Please close the underside of a robot arm's cast base, which stands flat on a bench. The opening has a round recess, 121 across and 2.5 deep from the bench face; nothing may stand out below that face. In the recess floor lies an O-ring, 102 inside and 1.5 thick, in a groove 1.2 deep. Outside it are four M3 threads, 7 deep, equally spaced on a 111 circle.

The cover keeps dust and splashes from the wiring, to IP54. It carries no load but the O-ring's push, and comes off only when the arm is off the bench. We need 800 a year.

A flat disc is enough, so I laser-cut it from 5052-H32 sheet, which resists corrosion bare. It is 120 across, leaving 0.5 mm all round in the recess.

Thickness lies between two limits. A countersunk M3 head is (6.72 - 3) / 2 = 1.86 deep, and the recess is 2.5. Sheet of 2.28 sinks the heads fully and leaves the cover 0.22 above the bench.

The four holes are 3.4, countersunk to 6.72. Drawn down on to the recess floor, the disc squeezes the O-ring by 0.3 of its 1.5 mm, or 20 %. The sealing face stays plain, since the groove is in the base. Tumbling takes off the burrs that could cut the ring.

The part in build123d (millimetres):

```python
"""Base cover. z = 0 is its outer face, where the countersinks open; it lies 0.22 above the bench."""

import math
from dataclasses import dataclass
from build123d import *

GAP = 0.5
PITCH = {2: 0.4, 2.5: 0.45, 3: 0.5, 4: 0.7, 5: 0.8, 6: 1, 8: 1.25, 16: 1.5}
CLEAR = {2: 2.4, 2.5: 2.9, 3: 3.4, 4: 4.5, 5: 5.5, 6: 6.6, 8: 9}
SINK = 2.24
POINT = 0.3  # a 118 degree point's length over the drill's diameter
COVER_D = 120
COVER_T = 2.28
COVER_PCD = 111


def half_section(points, plane=Plane.XZ):
    """Half the section of a round piece, from corners (diameter, z); a third size is a chamfer, or a radius if negative."""
    with BuildSketch(plane) as section:
        with BuildLine():
            Polyline([(p[0] / 2, p[1]) for p in points], close=True)
        make_face()
        for d, z, size in (p for p in points if len(p) == 3):
            corner = section.vertices().sort_by_distance((d / 2, z, 0))[0]
            if size > 0:
                chamfer(corner, size)
            else:
                fillet(corner, -size)
    return section.sketch


def ring_section(bore, d, z0, z1):
    return half_section([(bore, z0), (d, z0), (d, z1), (bore, z1)])


def around(r, angle, z=0):
    return (r * math.cos(math.radians(angle)), r * math.sin(math.radians(angle)), z)


def facing(at, out):
    return Plane(at, z_dir=out).location


def bolt_circle(pcd, count, z, start=0, up=1):
    return [facing(around(pcd / 2, start + 360 * k / count, z), (0, 0, up)) for k in range(count)]


@dataclass
class Holes:
    """Like holes. Each place lies in a mouth, with its z out of the metal."""

    name: str
    places: list
    d: float
    depth: float
    thread: float = 0  # tapped so deep
    sink: float = 0  # countersunk to this diameter
    counter: tuple = ()  # counterbore: diameter, depth
    ream: float = 0  # reamed so deep
    fine: float = 0  # the pitch, where it isn't the usual one

    @property
    def pitch(self):
        return self.fine or PITCH[self.d]

    @property
    def drill(self):
        if self.ream:
            return round(self.d - (0.2 if self.d < 13 else 0.5), 1)
        return round(self.d - (self.pitch if self.thread else 0), 2)

    def cutter(self):
        with BuildPart() as tool:
            revolve(half_section([(0, 0), (self.drill, 0), (self.drill, -self.depth), (0, -self.depth - POINT * self.drill)]), Axis.Z)
            if self.thread or self.ream:
                revolve(ring_section(0, self.d, -(self.thread or self.ream), 0), Axis.Z)
            if self.sink:
                revolve(half_section([(0, 0), (self.sink, 0), (0, -self.sink / 2)]), Axis.Z)
            if self.counter:
                revolve(ring_section(0, self.counter[0], -self.counter[1], 0), Axis.Z)
        return tool.part


def drill(*patterns):
    """Takes the holes out of the piece being built."""
    for holes in patterns:
        cutter = holes.cutter()
        with Locations(*holes.places):
            add(cutter, mode=Mode.SUBTRACT)


UP = (Align.CENTER, Align.CENTER, Align.MIN)


def base_cover_holes():
    return [Holes("cover screws", bolt_circle(COVER_PCD, 4, 0, 20, up=-1), CLEAR[3], COVER_T + GAP, sink=SINK * 3)]


with BuildPart() as piece:
    Cylinder(COVER_D / 2, COVER_T, align=UP)
    drill(*base_cover_holes())

result = piece.part
```
